Two battery packs lie one on the other in a drone's nose, and this part stops them sliding forward. Together they weigh 3.9 kg; at 4 g that is about 153 N, half from each pack.

Take the datum on the tray's top, on the centreline, at the packs' front end. Each pack is 76 wide and 60 tall. A foam pad, 24 wide and 90 tall, sits between packs and stop, from 8 to 98 mm up, and is 3.5 mm thick when squeezed. The nose frame's face is 25 mm ahead of the datum. Between its two openings it has only a 12 mm wide post on the centreline, from 10.5 to 107 mm up. The tray is 3 mm thick and has a 6.2 mm hole 15.5 mm ahead of the datum.

The packs are lifted out upward after every flight. Dry, inside the fuselage. We build 100 a year.

Both packs must be held, so the face is 102 mm tall: the upper pack starts at 60 mm and gets about 38 mm of contact. It is 24 mm wide, like the pad, and 2 mm thick.

The frame can only take load on its 12 mm post, so the back of the stop is a strip 12 mm wide that leans on it. The strip reaches 80 mm up, level with the middle of the upper pack's contact, so that pack's 77 N goes almost straight through. A 2 mm web joins face and strip, with two windows to save weight.

A 6 mm peg under the foot drops into the tray's hole and places the stop while its adhesive sets. The top edge on the pack side is chamfered.

Face, web, strip, foot and peg in one piece suit powder printing in PA12. At 100 a year a mould would not pay.

The model, in build123d:

```python
"""Front battery stop.
The origin is on the tray's top, on the centreline, in the face that takes the pad: 3.5 ahead of the packs' front end.
Here +Y points forward, to the nose frame; the y values in the constants are the aircraft's, whose nose points to -Y."""

from build123d import *

PLY = 3
GLUE = 0.1  # bond line
NOSE_FRAME_Y = -302.5
BATTERY = (76, 190, 60)
BATTERY_Y = -181
STOP_W, STOP_H, STOP_WALL, STOP_PEG = 24, 102, 2, 6  # a stop at each end holds both packs
PAD_FITTED = 3.5
STOP_YS = tuple(BATTERY_Y + way * (BATTERY[1] / 2 + PAD_FITTED) for way in (-1, 1))
DOWN = (Align.CENTER, Align.CENTER, Align.MAX)


def window(x0, x1, y0, y1, radius=0, mode=Mode.SUBTRACT):
    """A rectangle between its sides, in the sketch being drawn."""
    with Locations(((x0 + x1) / 2, (y0 + y1) / 2)):
        if radius:
            RectangleRounded(x1 - x0, y1 - y0, radius, mode=mode)
        else:
            Rectangle(x1 - x0, y1 - y0, mode=mode)


depth = STOP_YS[0] - NOSE_FRAME_Y - PLY / 2 - GLUE

back = STOP_H - 22
with BuildPart() as stop:
    with BuildSketch(Plane.YZ):
        Polygon((0, 0), (depth, 0), (depth, back), (STOP_WALL + 2, STOP_H), (0, STOP_H), align=None)
        for z in (8, back / 2 + 4):
            window(7, depth - 6, z, z + back / 2 - 12, 3)
    extrude(amount=STOP_WALL / 2, both=True)
    for size, y in (((STOP_W, STOP_WALL, STOP_H), 0), ((STOP_W, depth, STOP_WALL), 0), ((STOP_W / 2, STOP_WALL, back), depth - STOP_WALL)):
        with Locations((0, y, 0)):
            Box(*size, align=(Align.CENTER, Align.MIN, Align.MIN))
    chamfer(stop.edges().filter_by(Axis.X).group_by(Axis.Z)[-1].sort_by(Axis.Y)[0], 1)
    with Locations((0, STOP_W / 2, 0)):
        Cylinder(STOP_PEG / 2, PLY, align=DOWN)
    chamfer(stop.edges().group_by(Axis.Z)[0], 0.5)

result = stop.part
```
